- Holds the axes of three planet gears still inside a wheel's hub gear, and passes their reaction to a fixed axle.
- Datum: a shoulder on the axle, z = 0, outward positive.
- From the shoulder the axle is a square, 8.2 mm across flats, corners turned to 10.8 mm diameter, 4.3 mm long. Its flats end sharp, without a lead-in.
- Three gear pins of 6.04 mm diameter, on a 27 mm radius, 120° apart, held by this part alone.
- The planets end at z = −0.5, and their load acts at z = −3.9.
- The hub turns round all this: its floor is at z = 5, its nearest part outward at 46.5 mm radius. Its bearing, 22 mm in diameter, stands out of the floor to z = 4.5, and the hub can shift 0.2 mm toward the shoulder.
- Torque 8.4 N m at peak, both ways, with no play on the axle.
- Greased and sealed in. 24,000 a year.

At peak each pin carries 8.4 / 0.027 / 3 = 104 N, and it overhangs, so the plate must be thick enough to hold it upright. Between shoulder and hub bearing there are 4.5 mm. I take 4 mm of S235, which leaves 0.5 mm to the bearing's turning outer ring, and 0.3 mm when the hub has shifted inward.

It is pierced and blanked in one stroke as a triangle with blunt corners, reaching 38.6 mm from the axis. That leaves about 8 mm of steel outside each pin. The pin holes are reamed to 6.00 mm, so the pins press in by 0.04 mm.

The square is broached to 8.14 mm, 0.06 mm under the axle, because any play would hammer at each reversal. Over 3.7 mm of length the torque puts about 140 MPa on the edges of the flats, within what mild steel bears. Small flats across the hole's corners still clear the axle's turned corners.

The axle's flats have no lead-in. With none in the hole either, their edges would shave each other as the plate is pressed on, and the 0.06 mm of press could turn into play. So the square hole has a 0.3 mm chamfer at z = 0, which takes 0.3 mm from the plate's 4 mm of grip. It opens the hole to 8.74 mm, and outside it the shoulder still bears on 1 mm at the middle of each flat. It is coined before the square is broached, so that the broach clears what the punch pushes inward. The plate would go on either way round, so it is laid in the press with the chamfer toward the shoulder.

CAD program (CadQuery, mm):

```python
"""Planet carrier. It is pressed on the axle's square, down to the shoulder at z = 0, and takes the planet gears' reaction."""

import math
import cadquery as cq

MODULE = 1
SUN = 18
PLANET = 36
ORBIT = MODULE * (SUN + PLANET) / 2
PIN_D = 6
CARRIER = 4


def polar(radius, degrees):
    return radius * math.cos(math.radians(degrees)), radius * math.sin(math.radians(degrees))


NECK_FLATS = 8.2
CARRIER_OUTLINE = [polar(ORBIT + 12, 120 * k + turn) for k in range(3) for turn in (-11, 11)]
CARRIER_FLATS, CARRIER_CORNER = NECK_FLATS - 0.06, 0.4
CARRIER_LEAD = 0.3  # chamfer of the square hole on the side that goes on first; the axle's flats end sharp

square = (
    cq.Workplane("XY")
    .rect(CARRIER_FLATS, CARRIER_FLATS)
    .extrude(CARRIER)
    .edges("|Z")
    .chamfer(CARRIER_CORNER)
)

carrier = (
    cq.Workplane("XY")
    .polyline(CARRIER_OUTLINE)
    .close()
    .extrude(CARRIER)
    .edges("|Z")
    .fillet(5)
    .cut(square)
)
carrier = carrier.edges(
    cq.selectors.BoxSelector((-NECK_FLATS, -NECK_FLATS, -0.1), (NECK_FLATS, NECK_FLATS, 0.1))
).chamfer(CARRIER_LEAD)
carrier = (
    carrier.faces(">Z")
    .workplane(origin=(0, 0, 0))
    .polarArray(ORBIT, 0, 360, 3)
    .hole(PIN_D)
)

result = carrier
```
